- Mid-aircraft on the floor is the datum, nose −y, in mm.
- Job: top cover of a small indoor quadcopter; holds motors and circuit board down.
- Lower shell: seam z 16.5, round rims Ø8.7 at (±18.5, ±18.5). Screws 1.2 × 3 at (±13.06, ±13.06), heads seated at z 14.7, pass its land, top z 15.3, at the foot of Ø2.8 openings.
- Motors in those rims: Ø6, top z 19.7, neck Ø2.2 to z 20.1.
- Propellers: Ø2 stems from z 21, hubs from z 22.2.
- Board: top z 16.25; Ø1 pins to z 17.1 at (±9.45, ±9.45); lamps to be seen from above at (±7.19, ±7.19).
- Charge socket on the board: 4 wide, 2.9 high, y 8.75 to 13; plug forces must not reach its solder.
- Headlight: Ø3 on the seam, flange Ø3.8, y −10.7 to −9.7.
- Load: 50 N down on top.
- Straight-opening tool; 200,000 yearly.

The cover has to locate on four motor cans and still drop on easily. Each collar therefore starts 6.6 mm wide at the seam and narrows to 6.1 mm. A ledge 0.2 mm above the can keeps the motor captive, and a 2.6 mm hole leaves 0.3 mm round the propeller's stem.

I injection mould it in PP with a 1 mm canopy and collars down to 0.6 mm.

Screw bosses, 2.6 mm across with a 0.95 mm pilot, reach down to z 15.3, so 2.4 mm of screw enters, tapered tip included. Hollow posts take the pins and press on the board at z 16.25.

A cradle stands 0.1 mm off the socket; its 0.8 mm cheeks and rear rib take the plug's side forces and push. A tail opening as wide as the socket's room, 4.2 mm, would leave nothing in front of the socket, and the whole pull would reach the solder. From y 13.1 outward it is therefore 3.4 mm wide: that leaves a lip in front of each side of the socket, 0.3 mm over its face, which takes the pull and still opens downward. The lips are 0.4 mm thick at the top and 0.8 mm lower down. At an assumed pull of 10 N each carries 5 N, 0.25 mm out from its cheek; on a section 2 mm high and 0.6 mm thick that bends it with about 10 MPa, and PP yields near 25. Slots of 2.8 × 1.2 mm let the lamps shine out. All hollows open downward and the lamp slots upward, so no slides are needed. By estimate, 50 N overstresses the arms if it lasts.

CAD program (CadQuery, mm):

```python
"""Upper shell."""

import math
import cadquery as cq

MOTOR_PITCH = 37
SEAM = 16.5  # height of the joint between the shells
WALL = 1
DRAFT = 1
ROOT = 0.25  # radius of the inside corners
FIT, PLAY = 0.2, 0.1  # clearance of moulded pieces; of close seats and of bought parts
ARM = MOTOR_PITCH / math.sqrt(2)  # from the middle to a motor's axis
CORNERS = {"front left": -45, "front right": -135, "rear right": 135, "rear left": 45}  # bearing of each arm
SEAM_ROW = (SEAM, 10.6, 11.9, 4.1, 6.7, 14.1, 13.9, 28, 3.4)
CANOPY_ROWS = (
    SEAM_ROW,
    (17.2, 10.5, 11.6, 3.8, 6.7, 13.9, 13.8, 27.5, 3.3),
    (18, 10, 10.9, 3.5, 6.6, 13.4, 13.7, 26, 2.9),
    (18.6, 9.4, 10, 3.2, 6.5, 12.8, 13.6, 21, 2.6),
    (19.2, 8.6, 8.8, 2.8, 6.4, 11.9, 13.5, 16, 2.5),
    (19.7, 7.4, 7.2, 2.5, 6.2, 10.6, 13.2, 11.3, 2.4),
    (20.3, 4.8, 4.8, 2.2, 5.2, 8, 12.4, 5.8, 2),
    (20.6, 2.4, 2.4, 2, 3.2, 5, 10, 2.8, 1.4),
    (20.7, 1.2, 1.2, 2, 1.6, 2.5, 6.5, 1.3, 0.8),
)
BLEND = 12  # the higher, the tighter the blends between hull, spine and arms
NOSE_FULLNESS, TAIL_FULLNESS, ARM_FULLNESS = 2, 5, 3.5
SPINE_TAPER = 0.13  # the spine widens toward the tail
LIGHT_SLOT, LIGHT_AT = (2.8, 1.2), 16  # in the root of each arm, over its position lamp; placed from the motor's axis
MOTOR_D = 6
CAN_LENGTH = 11.2
CAP_HEIGHT = 0.8
CAN_TOP = CAP_HEIGHT + CAN_LENGTH
RIM = (4.35, SEAM)
MOTOR_SEAT = 7.7  # height of the shoulder in the lower shell that the motor stands on
POD_MOUTH_D = 6.6
RIM_OVER, COLLAR_FOOT, COLLAR_TOP = (4.3, 16.95), (3.8, 17.45), (3.5, 21.4)
COLLAR_EDGE, COLLAR_BLEND, COLLAR_HOLE_D = 0.8, 0.7, 2.6
COLLAR_LEDGE = 0.45  # keeps the motor captive
SCREW_AT = 7.7
SCREW_LENGTH = 3
SCREW_SEAT = 14.7
SEAT_THICKNESS = 0.6
BOSS_D = 2.6
PILOT_D = 0.95
POST_AT = 12.8
POST_D = 2.6
PIN_D = 1
POST_CORE = 2
RIB = 0.7
LANE_FLOOR = SCREW_SEAT + SEAT_THICKNESS
LAMP_D, LAMP_LENGTH, LAMP_FLANGE_D, LAMP_FLANGE, LAMP_TIP = 3, 5.2, 3.8, 1, -14.9
LAMP_LEG = 0.5
LAMP_Y = LAMP_TIP + LAMP_LENGTH
BOARD_TOP = SEAM - LAMP_LEG / 2
SOCKET = (4, 4.25, 2.9)
SOCKET_MOUTH = 13
CRADLE_WALL, CRADLE_FOOT, CRADLE_LEAD_IN = 0.8, 17, 0.3
SOCKET_LIP = 0.3  # over each side of the socket's face, against the plug's pull
PODS = {
    name: cq.Location((0, 0, 0), (0, 0, 1), bearing) * cq.Location((ARM, 0, 0), (0, 0, 1), 180)
    for name, bearing in CORNERS.items()
}  # x points inward


def between(a, b, t):
    return tuple(u + (v - u) * t for u, v in zip(a, b))


def spaced(items, steps, count):
    """count + 1 items at even distances along a chain whose links are steps long."""
    run = [0]
    for step in steps:
        run.append(run[-1] + step)
    result = []
    for k in range(count + 1):
        s = run[-1] * k / count
        i = min(sum(mark <= s for mark in run), len(steps)) - 1
        result.append(between(items[i], items[i + 1], (s - run[i]) / steps[i]))
    return result


def faired(rows):
    """The rows with the corners between them rounded off."""
    for _ in range(4):
        rows = [rows[0], *(between(a, b, t) for a, b in zip(rows, rows[1:]) for t in (0.25, 0.75)), rows[-1]]
    return rows


def inset(rows, wall):
    """The rows of a shell's inner face."""
    depths = [abs(row[0] - SEAM) for row in rows]

    def row_at(depth):
        i = min(sum(d <= depth for d in depths), len(rows) - 1)
        return between(rows[i - 1], rows[i], (depth - depths[i - 1]) / (depths[i] - depths[i - 1]))

    inner = []
    for depth in [d * (1 - wall / depths[-1]) for d in depths]:
        near = [(row_at(depth + wall * math.sin(t)), wall * math.cos(t)) for t in map(math.radians, range(0, 91, 3))]
        sizes = [min(row[i] - less for row, less in near) for i in range(len(SEAM_ROW))]
        inner.append((row_at(depth)[0], *sizes[1:3], row_at(depth + wall / 2)[3], *sizes[4:]))
    return inner


def oval(angle, along, across, fullness):
    """Radius of an ellipse (fullness 2) or of a fuller figure."""
    return (abs(math.cos(angle) / along) ** fullness + abs(math.sin(angle) / across) ** fullness) ** (-1 / fullness)


def contour(row, bearings):
    """Points on a level section of the body, at those bearings from its middle."""
    z, side, end, fullness, spine, nose, tail, reach, arm = row
    points = []
    for a in bearings:
        wide = spine * (1 + SPINE_TAPER * math.sin(a))
        radii = (oval(a, side, end, fullness),
                 oval(a, wide, tail, TAIL_FULLNESS) if a > 0 else oval(a, wide, nose, NOSE_FULLNESS),
                 oval(abs(a) - math.pi / 4, reach, arm, ARM_FULLNESS))
        r = sum(v ** BLEND for v in radii) ** (1 / BLEND)
        points.append((r * math.cos(a), r * math.sin(a), z))
    return points


def hull(rows, wall=0):
    """The body on one side of the seam, skinned over its sections; with a wall, the room in it."""
    rows = inset(faired(rows), wall) if wall else faired(rows)
    steps = [math.hypot(b[0] - a[0], b[1] - a[1], (b[7] - a[7]) / 3) for a, b in zip(rows, rows[1:])]
    fine = [math.radians(k / 4) for k in range(-360, 361)]
    seam = contour(SEAM_ROW, fine)
    lengths = [math.dist(p, q) for p, q in zip(seam, seam[1:])]
    bearings = [a for a, in spaced([(a,) for a in fine], lengths, 140)]
    points = [[cq.Vector(*p) for p in contour(row, bearings)] for row in spaced(rows, steps, 48)]
    left = cq.Face.makeSplineApprox(points, tol=0.03, minDeg=3)
    sides = cq.Workplane().newObject([left, left.mirror("YZ")])
    ends = [cq.Face.makeFromWires(cq.Wire.assembleEdges(sides.edges(end).vals())) for end in ("<Z", ">Z")]
    return cq.Workplane(obj=cq.Solid.makeSolid(cq.Shell.makeShell([*sides.vals(), *ends])).fix())


def at_pods(part):
    """The part, placed from each motor's axis."""
    return cq.Workplane(obj=cq.Compound.makeCompound([part.val().moved(pod) for pod in PODS.values()]))


def turned(*points, rounded):
    """A half section revolved about z: the points (radius, z), closed along the axis; rounded gives corner radii by the points' numbers."""
    start = (0, points[0][1])
    section = cq.Sketch().polygon([start, *points, (0, points[-1][1]), start])
    for k, radius in rounded.items():
        section = section.reset().vertices(cq.selectors.NearestToPointSelector(points[k])).fillet(radius)
    return cq.Workplane("XZ").placeSketch(section).revolve(360, (0, 0, 0), (0, 1, 0))


def flared(width, length, start, level, angle):
    """A block from y = start, of that width and length at that level, whose sides all lean outward down to the seam."""
    flare = 2 * (level - SEAM) * math.tan(math.radians(angle))
    return (
        cq.Workplane("XY", origin=(0, start + length / 2, SEAM))
        .rect(width + flare, length + flare)
        .workplane(offset=level - SEAM)
        .rect(width, length)
        .loft()
    )


def lamp_seat():
    """The hole in the nose, and room behind it for the headlight's flange."""
    plane = cq.Workplane("XZ", origin=(0, LAMP_Y, SEAM))
    hole = plane.circle((LAMP_D + FIT) / 2).extrude(LAMP_LENGTH)
    return (
        cq.Workplane("XZ", origin=(0, LAMP_Y, SEAM))
        .circle((LAMP_FLANGE_D + FIT) / 2)
        .extrude(LAMP_FLANGE + FIT, both=True)
        .edges("%CIRCLE")
        .fillet(ROOT)
        .union(hole)
    )


def tail_window(width, start, level, length=7):
    """A notch from y = start, at its full length out through the tail. It is width wide at that level, and opens toward the seam."""
    return flared(width, length, start, level, DRAFT).faces(">Z").edges("|Y").fillet(ROOT)


def collar():
    return turned(RIM, RIM_OVER, COLLAR_FOOT, COLLAR_TOP, rounded={1: COLLAR_BLEND, 2: COLLAR_BLEND, 3: COLLAR_EDGE})


def collar_room():
    """Seat over the motor's top, with a lead-in, and the hole for the propeller's stem."""
    bore, ledge, roof = (MOTOR_D + PLAY) / 2, MOTOR_SEAT + CAN_TOP + FIT, COLLAR_TOP[1] - WALL
    return turned((POD_MOUTH_D / 2, SEAM), (bore, COLLAR_FOOT[1]), (bore, ledge - 0.3), (bore - 0.3, ledge), (bore - COLLAR_LEDGE, ledge),
                  (bore - COLLAR_LEDGE - 0.1, roof), (COLLAR_HOLE_D / 2, roof), (COLLAR_HOLE_D / 2, COLLAR_TOP[1]), rounded={2: ROOT, 5: ROOT})


def socket_cradle():
    """A block under the canopy; the socket's notch leaves of it a cheek on each side and a rib behind, which take the plug's side forces and push; the lips in the tail take its pull."""
    width, length, height = SOCKET[0] + 2 * (PLAY + CRADLE_WALL), 7, 4
    start = SOCKET_MOUTH - SOCKET[1] - PLAY - CRADLE_WALL
    lean = height * math.tan(math.radians(DRAFT))
    foot = cq.Sketch().rect(width, length).vertices().fillet(CRADLE_WALL)
    top = cq.Sketch().rect(width + 2 * lean, length + 2 * lean).vertices().fillet(CRADLE_WALL + lean)
    return (
        cq.Workplane("XY", origin=(0, start + length / 2, CRADLE_FOOT))
        .placeSketch(foot, top.moved(cq.Location((0, 0, height))))
        .loft()
    )


def socket_notch():
    """The socket's room in the cradle, with a lead-in all round, and the plug's narrower way through the tail, which leaves a lip on each side."""
    back, width, length = SOCKET_MOUTH - SOCKET[1] - PLAY, SOCKET[0] + 2 * PLAY, SOCKET[1] + 2 * PLAY
    level = BOARD_TOP + SOCKET[2] + PLAY
    # shorter than the room: the lips reach down to the seam, so their lead-in lies lower than the cradle's
    lead_in = flared(width, length - (CRADLE_FOOT - SEAM) / 2, back, CRADLE_FOOT + 2 * CRADLE_LEAD_IN, math.degrees(math.atan(0.5)))
    return (
        lead_in
        .union(tail_window(width, back, level, length))
        .union(tail_window(SOCKET[0] - 2 * SOCKET_LIP, SOCKET_MOUTH, level))
    )


def upper_skin():
    return hull(CANOPY_ROWS).union(at_pods(collar()))


def upper_holes():
    """The slots through which the position lamps and the charge lamp shine; they open upward."""
    height = 3
    flare = 2 * height * math.tan(math.radians(DRAFT))
    slot = (
        cq.Workplane("XY", origin=(LIGHT_AT, 0, COLLAR_FOOT[1]))
        .slot2D(*LIGHT_SLOT)
        .workplane(offset=height)
        .slot2D(LIGHT_SLOT[0] + flare, LIGHT_SLOT[1] + flare)
        .loft()
    )
    return at_pods(slot)


def upper_room():
    """All that is hollow in the upper shell and opens downward."""
    # screw bosses, the posts that press on the board, and a rib between them
    boss = cq.Workplane("XY", origin=(SCREW_AT, 0, SEAM)).circle(BOSS_D / 2).extrude(3)
    post = cq.Workplane(obj=cq.Solid.makeCone(POST_D / 2, POST_D / 2 + 0.06, 3, cq.Vector(POST_AT, 0, SEAM)))
    supports = (
        cq.Workplane("XY", origin=(SCREW_AT, 0, SEAM))
        .box(POST_AT - SCREW_AT, RIB, 3, centered=(False, True, False))
        .union(boss)
        .union(post)
    )
    pilot = (
        cq.Workplane("XY", origin=(SCREW_AT, 0, SEAM))
        .circle(PILOT_D / 2)
        .extrude(SCREW_SEAT + SCREW_LENGTH + 0.5 - SEAM)
    )
    core = cq.Workplane("XY", origin=(POST_AT, 0, SEAM)).circle((PIN_D + FIT) / 2).extrude(POST_CORE)
    return (
        hull(CANOPY_ROWS, WALL)
        .cut(at_pods(supports))
        .union(at_pods(pilot))
        .union(at_pods(core))
        .union(at_pods(collar_room()))
        .union(lamp_seat())
        .cut(socket_cradle())
        .union(socket_notch())
    )


def upper_spigots():
    """What reaches past the seam: the ends of the screw bosses, and of the posts that clamp the board"""
    boss = (
        cq.Workplane("XY", origin=(SCREW_AT, 0, LANE_FLOOR))
        .circle(BOSS_D / 2)
        .circle(PILOT_D / 2)
        .extrude(SEAM - LANE_FLOOR)
        .edges("<Z")
        .chamfer(0.12)
    )
    post = (
        cq.Workplane("XY", origin=(POST_AT, 0, BOARD_TOP))
        .circle(POST_D / 2)
        .circle((PIN_D + FIT) / 2)
        .extrude(SEAM - BOARD_TOP)
    )
    return at_pods(boss.union(post))


def make_upper_shell():
    return upper_skin().cut(upper_room()).cut(upper_holes()).union(upper_spigots())


result = make_upper_shell()
```
